An automatic bilge pump of 350 g must sit as low as it can in a V-shaped aluminium bilge, and must come off with a screwdriver. Its foot is 66 mm square, with two 4.8 mm tapping screws 88 mm apart, fore and aft. The support goes to starboard of an 8 mm keel bar that stands 60 mm above the bottom of the V; the 4 mm bottom plate rises from there at 17°. The pump draws through slots that start 3 mm above its foot, and it should begin to draw no more than 35 mm above the bottom of the V. There are two in each boat, twenty a year.

Width sets the height here: a level shelf from the keel bar out to the sloping plate sits higher the wider it is. The foot needs 66 mm, so I make the flat 72 mm. Its underside then lies (4 + 72) x tan 17° = 23 mm above the bottom of the V. Adding 4 mm of plate and 3 mm of pump foot, the slots start at 30 mm.

It is one piece of 4 mm 5052-H32, laser cut and folded once. The outer 30 mm is bent up by 17° so that it lies on the bottom plate. A plain edge could be welded from above too, as its face would stand at 73° to the plate; the sharp wedge of 17° lies underneath. But the lip sets the shelf level by itself while it is welded, and its end takes an ordinary square fillet.

The shelf is 110 mm long, which leaves 11 mm beyond each screw. The two 4.1 mm holes let the tapping screws cut their own thread in the plate, so no nut is needed underneath.

The model, in build123d:

```python
"""Pump shelf."""

import math
from functools import cache
from build123d import *

sin, cos, tan = (lambda angle, f=f: f(math.radians(angle)) for f in (math.sin, math.cos, math.tan))
Z = Vector(0, 0, 1)
SIDES = (1, -1)  # aft, fore
DEADRISE = 17
FRAME_T = 4
SHELF = (110, 72)
SHELF_LIP = 30
SHELF_SCREW = 44


def rounded(points, radii):
    """Lines and tangent arcs along an open run of corners."""
    points = [Vector(p) for p in points]
    edges, at = [], points[0]
    for a, b, c, r in zip(points, points[1:], points[2:], radii):
        u, v = (b - a).normalized(), (c - b).normalized()
        reach = r * tan(u.get_angle(v) / 2)
        if (b - u * reach - at).length > 1e-6:
            edges.append(Edge.make_line(at, b - u * reach))
        at = b + v * reach
        if r:
            edges.append(Edge.make_tangent_arc(b - u * reach, u, at))
    return edges + [Edge.make_line(at, points[-1])] * ((points[-1] - at).length > 1e-6)


def shifted(points, by, closed=False):
    """The corners of a line that runs parallel, so far to the left."""
    points = [Vector(p) for p in points]
    left = [Z.cross(b - a).normalized() for a, b in zip(points, points[1:] + points[:closed])]
    pairs = zip([left[-1 if closed else 0], *left], left + left[-1:])
    return [p + (a + b) * (by / (1 + a.dot(b))) for p, (a, b) in zip(points, pairs)]


def folded(points, t, r):
    """The section of a sheet that is bent to an inside radius at these corners, its metal on the left."""
    one, two = shifted(points, 0), shifted(points, t)
    left = [(b - a).cross(c - b).Z > 0 for a, b, c in zip(one, one[1:], one[2:])]
    faces = rounded(one, [r + t * turn for turn in left]) + rounded(two, [r + t * (not turn) for turn in left])
    return Face(Wire([*faces, Edge.make_line(one[0], two[0]), Edge.make_line(one[-1], two[-1])]))


def both_sides(x, y):
    return [(side * x, y) for side in SIDES]


@cache
def make_pump_shelf():
    """Its outer edge is bent up to lie on the bottom plate. The origin is in the middle of the flat's underside, 23 above the bottom of the V; X points aft, Y to starboard, Z up."""
    edge = SHELF[1] / 2
    with BuildPart() as shelf:
        with BuildSketch(Plane.YZ):
            add(folded([(-edge, 0), (edge, 0), (edge + SHELF_LIP * cos(DEADRISE), SHELF_LIP * sin(DEADRISE))], FRAME_T, 2 * FRAME_T))
        extrude(amount=SHELF[0] / 2, both=True)
        with BuildSketch():
            with Locations(*both_sides(SHELF_SCREW, 0)):
                Circle(2.05)
        extrude(amount=FRAME_T, mode=Mode.SUBTRACT)
    return shelf.part


result = make_pump_shelf()
```
